A tubular rod with its pivots 700 mm apart pushes a robot's forearm up and down. This is the end piece that joins the tube to its pivot pin.

- Pin: Ø25, slid in by hand.
- A 6005 bearing (25 × 47 × 12 mm) sits on the pin at each side. Their inner faces are 32 mm apart, and the end piece is clamped between the inner rings, which are Ø32 outside.
- It swings in a fork with a 34 mm gap and at least 40 mm of free radius.
- Tube: Ø28 × 3 mm, ending 27 mm from the pin's centre.
- Force along the tube: 9.7 kN, push and pull, reversing at every pick.
- The two pivots must end up parallel.
- 600 a year.

The force reverses all day, so I want no play and no thread between tube and eye. The tube is shrunk onto a spigot that is one piece with the eye. S355, like the tube's, is strong enough for it.

The body is a disc, Ø64 × 30 mm, which leaves 2 mm to each side of the fork. Round the bore a collar of Ø31.5 stands 1 mm proud on both faces once these are finished. It makes up the 32 mm between the bearings and touches only their inner rings, so nothing rubs when the stack is clamped.

The rim is milled flat 27 mm from the centre, where the tube ends, so 14.5 mm of steel remains over the pin. On the pin, 9.7 kN over 25 × 32 mm is only 12 MPa.

A weld would not hold. The tube's 236 mm² see 41 MPa each way, a range of 82 MPa, and a weld from a thin tube to a solid eye bears only about 40 MPa for two million swings, so it would crack after some 230 000 picks. A socket to hold the tube for welding would also leave just 0.95 mm of rim at each face, which melts away under the torch.

So a spigot of Ø22.5 × 80 mm goes into the tube. It is ground 0.020 to 0.035 mm larger than the bore of its own tube. Both are wiped free of oil; the tube's end is heated to 300 °C, grows by 0.07 mm and slips on. Cold, it presses with at least 33 MPa on the 77 mm that bear, which at a friction of 0.12 holds 21 kN, twice the force. At the tightest fit the tube's bore sees 320 MPa, and S355 yields at 355.

S355 bears about 190 MPa each way, and the rubbing at the ends of a shrink fit can cost two thirds of that. The 63 MPa left are still more than the 44 MPa in the tube's bored end and the 24 MPa in the spigot, which has a 1 mm radius at its root.

I have asked the tube's designer to bore both ends to Ø22.5, 85 mm deep, which cleans up the drawn bore, and to chamfer the mouths by 1.5 mm, which clears that radius.

No tube is quite straight, and two eyes shrunk onto it are not quite in line, so the Ø25 bores are finished afterwards. Bores and collar faces made to their finished size would leave nothing to cut. The model therefore shows the blank, with its bore at Ø23 and 1 mm more on each collar face; once the tube is on, both eyes are bored, faced and chamfered in one setting, so that the pivots are parallel and the faces square to the pins.

The model, in build123d:

```python
"""Push rod eye."""

import math
from collections import namedtuple
from functools import cache
from build123d import *

UP = (0, 0, 1)
FAR = (0, 1, 0)
REAR = (1, 0, 0)
PITCH = {3: 0.5, 4: 0.7, 5: 0.8, 6: 1, 8: 1.25, 10: 1.5, 12: 1.75}
DRAFT = 1.5
STOCK = 3
LEAD_IN = 0.5
DRILL_POINT = 140
Seat = namedtuple("Seat", "plane d depth fit", defaults=(0, False))
Pocket = namedtuple("Pocket", "plane w h r depth", defaults=(0,))
Bearing = namedtuple("Bearing", "bore od width")


def facing(way, x=0, y=0, z=0):
    return Plane((x, y, z), x_dir=FAR if way[0] and not way[1] else UP if way[0] else REAR, z_dir=way)


def corners_of(w, h):
    return [(w / 2, h / 2), (-w / 2, h / 2), (-w / 2, -h / 2), (w / 2, -h / 2)]


def ring(bore, od, z0, z1):
    return [(bore, z0), (od, z0), (od, z1), (bore, z1)]


def broken(profile, size=LEAD_IN):
    """A counter-clockwise (diameter, z) profile with its square outside corners chamfered."""
    points, out = [Vector(d / 2, z) for d, z in profile], []
    for k, p in enumerate(points):
        a, b = p - points[k - 1], points[(k + 1) % len(points)] - p
        square = p.X > 0 and min(a.length, b.length) > 2 * size and a.normalized().cross(b.normalized()).Z > 0.99
        out += [p - a.normalized() * size, p + b.normalized() * size] if square else [p]
    return [(2 * p.X, p.Y) for p in out]


ARM_LENGTH = 700
B6005 = Bearing(25, 47, 12)
PUSH_BEARING_Y = 16  # from a fork's middle to each of its bearings
PUSH_COLLAR = 31.5
Rod = namedtuple("Rod", "d wall centres socket y")  # socket: from an eye's centre to the tube's end
PUSH_ROD = Rod(28, 3, ARM_LENGTH, 27, 0)
PUSH_SPIGOT = (22.5, 80)  # diameter, length; ground 0.020 to 0.035 over the bore of its own tube
PUSH_STOCK = 1  # left in the bore and on each collar face until the tube is on
PUSH_EYE_HALF = [(64, 15), (PUSH_COLLAR, 15), (PUSH_COLLAR, PUSH_BEARING_Y + PUSH_STOCK), (B6005.bore - 2 * PUSH_STOCK, PUSH_BEARING_Y + PUSH_STOCK)]
PUSH_EYE = broken([*[(d, -z) for d, z in PUSH_EYE_HALF[::-1]], *PUSH_EYE_HALF])


def tube_flat(rod):
    """A flat right across the rim, where the tube ends."""
    return Seat(facing(REAR, rod.socket + 5), 2 * rod.d, 5)


def outline(corners):
    """A face within (u, v, radius) corners; a radius shrinks where its sides are too short for it."""
    points = [Vector(c[0], c[1]) for c in corners]
    count = len(points)
    ways = [((points[k - 1] - p).normalized(), (points[(k + 1) % count] - p).normalized()) for k, p in enumerate(points)]
    halves = [math.radians(a.get_angle(b)) / 2 for a, b in ways]
    wanted = [c[2] / math.tan(h) for c, h in zip(corners, halves)]
    room = [0.96 * (points[k] - points[k - 1]).length / max(wanted[k] + wanted[k - 1], 1e-6) for k in range(count)]
    arcs = []
    for k, (p, (a, b), h) in enumerate(zip(points, ways, halves)):
        t = wanted[k] * min(1, room[k], room[(k + 1) % count])
        arcs.append((p + a * t, p + (a + b).normalized() * t * (1 - math.sin(h)) / math.cos(h), p + b * t))
    with BuildSketch() as sketch:
        with BuildLine():
            for k, arc in enumerate(arcs):
                Line(arcs[k - 1][2], arc[0])
                if corners[k][2]:
                    ThreePointArc(*arc)
        make_face()
    return sketch.face()


def oblong(w, h, r, at=(0, 0)):
    return outline([(at[0] + x, at[1] + y, r) for x, y in corners_of(w, h)])


def raised(face, plane, start, end, edge, draft):
    with BuildPart() as boss:
        way = plane.z_dir * math.copysign(1, end - start)
        sketch = plane.offset(start) * face
        extrude(sketch if sketch.normal_at().dot(way) > 0 else -sketch, abs(end - start), taper=draft)
        if edge:
            fillet(boss.faces().sort_by(Axis(plane.origin, way))[-1].edges(), edge)
    return boss.part


def upright(face, z0, z1, edge=0, draft=DRAFT):
    return raised(face, Plane.XY, z0, z1, edge, draft)


def revolved(profile):
    with BuildPart() as body:
        with BuildSketch(Plane.XZ):
            Polygon(*[(d / 2, z) for d, z in profile], align=None)
        revolve(axis=Axis.Z)
    return body.part


def spots(holes):
    return [holes.plane.location * Pos(*p) for p in holes.points]


def drill_size(holes):
    return round(holes.d - PITCH[holes.d] + 0.01, 1) if holes.thread else holes.d - 0.3 if holes.reamed else holes.d


def drill(*patterns):
    """Drills, taps, reams and counterbores the piece that is being built."""
    tools = []
    for h in patterns:
        core, depth = drill_size(h), h.depth + h.reamed
        steps = [*([h.sink] if h.sink else []), *([(h.d, h.thread or h.depth)] if core < h.d else []), (core, depth)]
        profile, z = [(0, 1)], 1
        for d, down in steps:
            profile += [(d, z), (d, -down)]
            z = -down
        tool = revolved([*profile, (0, z - core / 2 / math.tan(math.radians(DRILL_POINT / 2)))])
        tools += [at * tool for at in spots(h)]
    if tools:
        add(tools, mode=Mode.SUBTRACT)


def mill(*recesses):
    """Faces, bores and pockets the piece that is being built; a fitting bore gets a lead-in."""
    tools, over = [], STOCK + 2
    for r in recesses:
        if isinstance(r, Pocket):
            tool = upright(oblong(r.w, r.h, r.r), -r.depth, over, draft=0)
        elif r.fit:
            tool = revolved([(0, -r.depth), (r.d, -r.depth), (r.d, -LEAD_IN), (r.d + 2 * LEAD_IN, 0), (r.d + 2 * LEAD_IN, over), (0, over)])
        else:
            tool = revolved(ring(0, r.d, -r.depth, over))
        tools.append(r.plane.location * tool)
    add(tools, mode=Mode.SUBTRACT)


def turned(profile, holes=(), recesses=()):
    with BuildPart() as piece:
        with BuildSketch(Plane.XZ):
            Polygon(*[(d / 2, z) for d, z in profile], align=None)
        revolve(axis=Axis.Z)
        mill(*recesses)
        drill(*holes)
    return piece.part


@cache
def make_push_rod_eye():
    """The blank, before the tube is shrunk on and the bore and collar faces are finished."""
    d, length = PUSH_SPIGOT
    with BuildPart() as eye:
        add(turned(PUSH_EYE, recesses=[tube_flat(PUSH_ROD)]))
        add(facing(REAR, PUSH_ROD.socket).location * revolved(broken(ring(0, d, -3, length), 1)))
        fillet([e for e in eye.edges().filter_by(GeomType.CIRCLE) if abs(e.center().X - PUSH_ROD.socket) < 0.1], 1)  # the spigot's root
    return eye.part


result = make_push_rod_eye()
```
